A metal bow holds the patient's thigh in an exoskeleton. It slides fore and aft on the knee drive's housing to suit the leg and is then clamped. This piece guides it.

Datum: the clamp stud's axis on the housing's face; x forward, y up.

- Stud: M5. Its nut clamps the bow through the bow's slot.
- Housing: flat, with an M3 thread at (-19.5,16). From x=9.5 forward a bar stands 3 mm proud.
- Bow: a strip 44 mm high and 5 mm thick, travel 25 mm each way. At mid-travel its upper edge is straight only from x=-35 to x=32; beyond that it rises. Behind x=-35 the bow curves away toward the leg, and its lower edge rises too.
- A pad covers the bow's face toward the leg and must not rub.
- Load: 350 N rearward, 57 mm above the stud and 63 mm from the bow's seat toward the leg.
- 60 a year.

The load tries to turn the bow about the stud and to pry it off, so the guide needs both lips and length. It is milled from 7075 and hard anodised for the sliding bow.

- The seat is 60 mm long. Prying is 350 × 0.063 = 22 N m. With the bow fully forward its flat ends 10 mm behind the stud, which then sees 2.2 kN.
- The way is 44.3 mm high, 0.3 mm more than the bow.
- The lower lip runs the full 60 mm. The upper one is only 16 mm long, from x=-9 to 7, because 67 mm of straight edge less 50 mm of travel leaves 17 mm.
- Turning is 350 × 0.057 = 20 N m. With the bow fully forward the lips take it 17 mm apart, with about 1.2 kN each.
- The lips end 0.5 mm below the bow's face, clear of the pad.
- The base is 8.5 mm thick and relieved by 3 mm over the bar.
- Two countersunk M3 holes; one meets the housing's thread.

The part in FreeCAD (millimetres):

```python
"""Cuff guide A."""

import FreeCAD as App
import Part
from FreeCAD import Vector

CLEAR = {3: 3.4, 4: 4.5, 5: 5.5, 6: 6.6, 8: 9, 10: 11}
SUNK = 2.24  # ISO 10642 head, in diameters
BAR_X = 35
BAR_W = 34
BAR_T = 6
CHANNEL_DEPTH = 3
CUFF_STUD = (8.5, 142)
HOOD_SCREWS = [(-11, 81), (-11, 158)]
BOW_T = 5
GUIDE_T = 8.5


def block(x0, x1, y0, y1, z0, z1):
    return Part.makeBox(x1 - x0, y1 - y0, z1 - z0, Vector(x0, y0, z0))


def bored(spot, profile):
    """Tool for a hole with that (radius, depth) profile, going down from the spot."""
    points = [Vector(0, 0, 0)] + [Vector(r, 0, -depth) for r, depth in profile] + [Vector(0, 0, 0)]
    tool = Part.Face(Part.makePolygon(points)).revolve(Vector(0, 0, 0), Vector(0, 0, 1), 360)
    return tool.translated(spot)


def countersunk(spot, d, depth):
    head, shank = SUNK * d / 2, CLEAR[d] / 2
    return bored(spot, [(head, 0), (shank, head - shank), (shank, depth), (0, depth)])


BOW_H = 44
GUIDE_SCREWS = [(HOOD_SCREWS[1][0] - CUFF_STUD[0], side * (HOOD_SCREWS[1][1] - CUFF_STUD[1])) for side in (-1, 1)]


def make_cuff_guide_a():
    """Drawn with x forward, y down and z toward the leg, so the lower lip lies at +y. Its front end bridges the bar. The upper lip stands where the bow's upper edge is straight over the whole travel."""
    height = GUIDE_T + BOW_T - 0.5
    width = BOW_H + 8
    guide = block(-30, 30, -width / 2, width / 2, 0, height)
    corners = [e for e in guide.Edges if e.BoundBox.ZLength > height / 2]
    guide = guide.makeFillet(3, corners)

    slot = BOW_H + 0.3
    top = GUIDE_T + BOW_T
    for tool in (
        block(-50, 50, -slot / 2, slot / 2, GUIDE_T, top),
        block(-50, -9, -50, 0, GUIDE_T, top),
        block(7, 50, -50, 0, GUIDE_T, top),
        block(BAR_X - BAR_W / 2 - CUFF_STUD[0] - 0.3, 50, -50, 50, 0, BAR_T - CHANNEL_DEPTH),
    ):
        guide = guide.cut(tool)
    guide = guide.removeSplitter()

    guide = guide.cut(Part.makeCylinder(CLEAR[5] / 2, GUIDE_T))
    for x, y in GUIDE_SCREWS:
        guide = guide.cut(countersunk(Vector(x, y, GUIDE_T), 3, GUIDE_T))
    return guide.removeSplitter()


result = make_cuff_guide_a()
Part.show(result)
```
